Design the rigid backbone of a sweeping robot's soft bumper.

- **Datum:** a plane that rises 17.7° rearward, with its origin on the robot's centre line. Sizes lie in this plane.
- **Bumper:** a U of foam, 22 mm high, whose top lies in the datum plane. Its skin runs 20 mm ahead of the origin and 311 mm to each side, with 145 mm corners, and its legs end 143 mm behind the origin. A groove 4.8 mm high opens to the inside at half the foam's height; its floor lies 15 mm under the skin.
- **Switch:** a ribbon 2 mm thick lies on the groove's floor and needs a firm edge behind it all the way round. Its lead leaves at the middle.
- **Frame:** a steel bulkhead, 80 mm wide, ends on the carrier's upper face 41 to 43 mm behind the origin. Side walls have their outer faces at ±270.3 mm and start 113 mm behind it.
- **Load:** the wheel motors' peak push, 667 N, anywhere on the front.
- 1,000 a year.

The switch works only if the edge behind it follows the bumper's curve, so the carrier is a flat U whose outer edge lies 17 mm under the skin: 15 mm of foam plus the ribbon. A laser cuts that curve from 4.76 mm S500MC, which fills the groove's height, and nothing needs bending.

The band is 16 mm wide. Its longest free run, from the middle tongue round a corner to the side wall, is about 300 mm. The push is level and the carrier leans 17.7°, so 635 N act in its plane, where the band's section modulus is 203 mm³, and 203 N act across it, where the modulus is only 60 mm³. Taken as a beam held at both ends and pushed at the worst place, a third of the way along, it sees 635 × 300 × 4/27 / 203 = 139 MPa and 203 × 300 × 4/27 / 60 = 150 MPa. Together that is 289 MPa, 23% over the 235 MPa at which S235 yields; this is a first estimate.

So the carrier is S500MC: 289 MPa is 58% of the 500 MPa at which that yields. At this thickness it welds to the frame's S235 without preheating.

A tongue 90 mm wide reaches back to 46 mm, under the bulkhead. At each leg's end a tab 22 mm long reaches in to the side wall. All three are welded, and the carrier is powder coated with the frame.

A 5 mm slot at the middle lets the switch's lead out.

CAD program (CadQuery, mm):

```python
"""Bumper carrier. The brief's datum is the plane BUMPER, whose origin lies at (0, -20, 102) here; y runs rearward and z up."""

import cadquery as cq

NOSE_Y = -20
NOSE_HALF = 295
NOSE_R = 130
SILL_FOOT_Z = 102.5
SILL_RISE = 0.32
BUMPER_PROUD, BUMPER_SIZE, BUMPER_LEG = 15, (26, 22), 143
FLANK_X = 270.3  # outer face of the frame's side walls
ARM_T = 4.76  # S500MC, since S235 would yield under the wheels' peak push
CARRIER_WIDTH, CARRIER_SET_IN = 16, 17

BUMPER = cq.Plane((0, NOSE_Y, SILL_FOOT_Z - 0.5), (1, 0, 0), (0, -SILL_RISE, 1))
underside = cq.Workplane(BUMPER).workplane(offset=-(BUMPER_SIZE[1] + ARM_T) / 2).plane


def pad(u0, u1, v0, v1, radius):
    """A plate of the carrier's thickness with rounded corners."""
    sketch = (
        cq.Sketch()
        .push([((u0 + u1) / 2, (v0 + v1) / 2)])
        .rect(u1 - u0, v1 - v0)
        .reset()
        .vertices()
        .fillet(radius)
    )
    return cq.Workplane(underside).placeSketch(sketch).extrude(ARM_T)


# The U round the nose, set in under the bumper's skin
half = NOSE_HALF + 1 + BUMPER_PROUD - CARRIER_SET_IN
front = -BUMPER_PROUD - 5 + CARRIER_SET_IN
outer_r = NOSE_R + BUMPER_PROUD - CARRIER_SET_IN
inner_r = outer_r - CARRIER_WIDTH
end = BUMPER_LEG - 4

band = (
    cq.Workplane(underside)
    .moveTo(-half, end)
    .lineTo(-half, front + outer_r)
    .tangentArcPoint((outer_r, -outer_r))
    .lineTo(half - outer_r, front)
    .tangentArcPoint((outer_r, outer_r))
    .lineTo(half, end)
    .lineTo(half - CARRIER_WIDTH, end)
    .lineTo(half - CARRIER_WIDTH, front + outer_r)
    .tangentArcPoint((-inner_r, -inner_r))
    .lineTo(-half + outer_r, front + CARRIER_WIDTH)
    .tangentArcPoint((-inner_r, inner_r))
    .lineTo(-half + CARRIER_WIDTH, end)
    .close()
    .extrude(ARM_T)
)

flanks = (
    cq.Workplane(underside)
    .pushPoints([(side * (FLANK_X + 10), BUMPER_LEG - 15) for side in (1, -1)])
    .rect(20, 22)
    .extrude(ARM_T)
)

carrier = (
    band
    .union(pad(-45, 45, 0, 46, 2))
    .cut(pad(-2.5, 2.5, -20, 24, 2))  # way for the switch's lead
    .union(flanks)
)

result = carrier
```
